A descent probe hangs from its parachute by three cords, and each needs an anchor on the probe's deck. In a swing one cord takes the whole opening shock: 30 kN, leaning 13 degrees toward the probe's axis.

Datum is the deck's top. Under it stands a post with a 36 mm end, 1 mm chamfered, and an M12 thread in its centre. A 4.5 mm hole in the deck lies 24 mm from that thread, toward the probe's axis. The cord is 8 mm thick; its spliced loop lies on a steel bush 20 mm across and 19.6 mm long, which turns on an M12 bolt 45 mm long. The anchor must not twist out of line. The packed parachute begins 56 mm above the deck. The gas is at -150 °C; the module comes into it at about -10 °C, seconds before the shock. Three anchors, for a single probe.

The bush needs support on both sides, so the anchor is a fork: two cheeks 12 mm thick with a 20 mm slot between them, on a floor 8 mm thick. It is milled from heat-treated 42CrMo4 and tumbled, so that no edge cuts the cord.

The M12 screw sits in the slot, under the cord. Its head reaches 20 mm above the deck, and the cord hangs 18 mm below the bolt's axis, so I put the bolt at 39 mm. The cheeks end at 51 mm, 5 mm under the parachute.

That height costs leverage. The side pull of 6.7 kN pries over the post's edge, 17 mm out, and the screw sees 44.7 kN, or 530 MPa. Class 12.9 bears about 1,100. At -150 °C both the screw's steel and the fork's are brittle, but parts this thick have hardly cooled when the shock comes. After it they bear only the probe's weight, less than a third of that load.

The floor runs 12 mm on toward the axis. A 4 mm peg there drops into the deck's hole and keeps the fork pointed. One cheek is drilled 12.2 mm, the other tapped for the bolt.

CAD program (CadQuery, mm):

```python
"""Bridle eye. Screwed down on a post, it takes one leg of the bridle; the peg in its toe points it at the axis."""

import cadquery as cq

POST_BOLT = 12
CORNER = 4
DOWEL_D = 4
FORK_W = 44
FORK_SLOT = 20
FORK_END = 12
FORK_BOLT = 12
FORK_HOLE = 12.2
BRIDLE_EYE = (36, 8, 39)
BRIDLE_TOE = 12
BRIDLE_PEG_X = -24
THREAD = {2.5: (2.9, 4.5, 0.45), 3: (3.4, 5.5, 0.5), 4: (4.5, 7, 0.7), 5: (5.5, 8.5, 0.8), 6: (6.6, 10, 1), 8: (9, 13, 1.25), 10: (11, 16, 1.5), 12: (13.5, 18, 1.75)}


def bolt_hole(d, side, bolt_z):
    """The bolt's hole through one cheek: side 1 is toward -y, side -1 toward +y."""
    return cq.Workplane("XZ").center(0, bolt_z).circle(d / 2).extrude(side * FORK_W / 2)


def make_fork(length, floor, bolt_z, holes, toe=0):
    """Two rounded cheeks on a floor, which may run on toward -x. holes: (diameter, place) in the floor."""
    fork = (
        cq.Workplane("XY")
        .center(-toe / 2, 0)
        .rect(length + toe, FORK_W)
        .extrude(floor)
        .edges("|Z")
        .fillet(CORNER)
    )
    for d, place in holes:
        fork = fork.cut(cq.Workplane("XY").pushPoints([place]).circle(d / 2).extrude(floor))
    cheeks = (
        cq.Workplane("XY")
        .rarray(1, (FORK_W + FORK_SLOT) / 2, 1, 2)
        .rect(length, (FORK_W - FORK_SLOT) / 2)
        .extrude(bolt_z + FORK_END)
        .edges("|Z")
        .fillet(CORNER)
    )
    fork = fork.union(cheeks)
    # A close hole in one cheek and a thread in the other.
    for d, side in ((FORK_HOLE, 1), (FORK_BOLT, -1)):
        fork = fork.cut(bolt_hole(d, side, bolt_z))
    return fork


result = make_fork(*BRIDLE_EYE, [(THREAD[POST_BOLT][0], (0, 0)), (DOWEL_D, (BRIDLE_PEG_X, 0))], BRIDLE_TOE)
```
